Finger and thumb hold a spinning yo-yo by two still buttons, one in each cup. Design the button. Heights are from the middle of the string gap.

It mounts on the outer ring of a ball bearing, 11 mm across, between heights 10 and 14. On the outer face that ring is bare only from 9.8 to 11 mm across; inside this lie a seal and the spinning inner ring. The bearing's post ends at 13.5. Below, a spinning base 17 mm across tops out at 6.4, with a boss of 10.4 mm up to 8.2. Keep at least 0.4 mm from everything that spins, and keep fingers off the post and the inner ring.

The cup's rim is at 18.5 with a 47 mm mouth; stay below the rim and leave a fingertip's room all round. The hold is 10 N, a rough squeeze 70 N. It should come off by hand for cleaning and push back on. Yearly need: 400,000.

A closed cap in clear polycarbonate, injection moulded, keeps fingers off the spinning post and inner ring and still shows them. Its face is 1 mm thick and stands 0.5 mm off the inner ring.

The squeeze goes through a ledge with a 10 mm opening, which touches only the outer ring: 70 N on 16.5 mm² is about 4 MPa. The skirt runs down to 7.0 mm, 0.6 mm above the spinning base.

A full bore would have to match the ring closely. Three ribs, each 10 degrees wide, grip it at 10.92 mm instead, and the skirt between them can flex. Sloped lead-ins start them over the ring. The fit leaves tension behind the ribs, so first samples need ageing with the bearing's grease and a look for crazing.

The 15 mm skirt flares to a 19 mm grip, which gives a fingertip an edge to pull and leaves 14 mm to the rim. The mould parts at that widest edge. The skirt has 1 degree of draft; the short ribs have none. Six shallow grooves mark the face.

CAD program (CadQuery, mm):

```python
"""Cap. It is pushed on to the MR115's outer ring, up to the ledge, and rocks off. Its clear face keeps fingers off what spins."""

from math import radians, tan
import cadquery as cq

GAP = 2.8  # the string gap; z = 0 is its middle
WALL_Z = GAP / 2
DRAFT = 1
ROUND = 0.4
EDGE = 0.15
SHEET = 1
POCKET_DEPTH = 1.8
POCKET_Z = WALL_Z + POCKET_DEPTH
FLOOR_Z = POCKET_Z + SHEET
SIDE_D = 11
SIDE_W = 4
SIDE_FACE_Z = 14
SIDE_Z = SIDE_FACE_Z - SIDE_W
FLANGE_T = 1.2
NECK_Z = FLOOR_Z + FLANGE_T
BASE_TOP = NECK_Z + 1
CAP_D, CAP_Z, CAP_EDGE, CAP_FLARE = 19, 15.5, 1, 1.4
SKIRT_D, SKIRT_Z = 15, BASE_TOP + 0.6
SKIRT_BORE, LEDGE_D, FACE_T = 12.4, 10, 1
RIBS, RIB_ANGLE, RIB_LEAD, GRIP_D = 3, 10, 1.2, SIDE_D - 0.08  # they grip the MR115's outer ring
FACETS, FACET_R, FACET_W, FACET_ANGLE, FACET_DEPTH = 6, 8, 1.6, 27, 0.6


def lean(height, angle=DRAFT):
    return height * tan(radians(angle))


def corner(point):
    """Selects the sketch's vertex at this point."""
    return cq.selectors.NearestToPointSelector((*point, 0))


edge_z, roof_z = CAP_Z - CAP_EDGE, CAP_Z - FACE_T
neck, rim = (SKIRT_D / 2, edge_z - CAP_FLARE), (CAP_D / 2 - lean(CAP_EDGE, 3 * DRAFT), CAP_Z)
ledge, roof = (SKIRT_BORE / 2 - lean(SIDE_FACE_Z - SKIRT_Z), SIDE_FACE_Z), (LEDGE_D / 2 - EDGE, roof_z)

section = (
    cq.Sketch()
    .polygon([
        (SKIRT_BORE / 2, SKIRT_Z), (SKIRT_D / 2 - lean(edge_z - CAP_FLARE - SKIRT_Z), SKIRT_Z), neck,
        (CAP_D / 2, edge_z), rim, (0, CAP_Z), (0, roof_z), roof, (LEDGE_D / 2, SIDE_FACE_Z), ledge,
        (SKIRT_BORE / 2, SKIRT_Z)])
    .vertices(corner(neck) + corner(rim) + corner(roof) + corner(ledge))
    .fillet(ROUND)
)
cap = cq.Workplane("XZ").placeSketch(section).revolve(360, (0, 0, 0), (0, 1, 0))

rib = (
    cq.Workplane("XZ")
    .polyline([
        (GRIP_D / 2, SIDE_FACE_Z), (GRIP_D / 2, SIDE_Z), (SKIRT_BORE / 2, SIDE_Z - RIB_LEAD), (SKIRT_BORE / 2, SIDE_FACE_Z)])
    .close()
    .revolve(RIB_ANGLE, (0, 0, 0), (0, 1, 0))
)
for i in range(RIBS):
    cap = cap.union(rib.rotate((0, 0, 0), (0, 0, 1), i * 360 / RIBS - RIB_ANGLE / 2))

groove = (
    cq.Sketch()
    .push([(FACET_R, CAP_Z - FACET_DEPTH / 2)])
    .trapezoid(FACET_W, FACET_DEPTH, 80, angle=180)
    .reset()
    .vertices("<Y")
    .fillet(ROUND)
)
facet = cq.Workplane("XZ").placeSketch(groove).revolve(FACET_ANGLE, (0, 0, 0), (0, 1, 0))
for i in range(FACETS):
    cap = cap.cut(facet.rotate((0, 0, 0), (0, 0, 1), i * 360 / FACETS))

result = cap
```
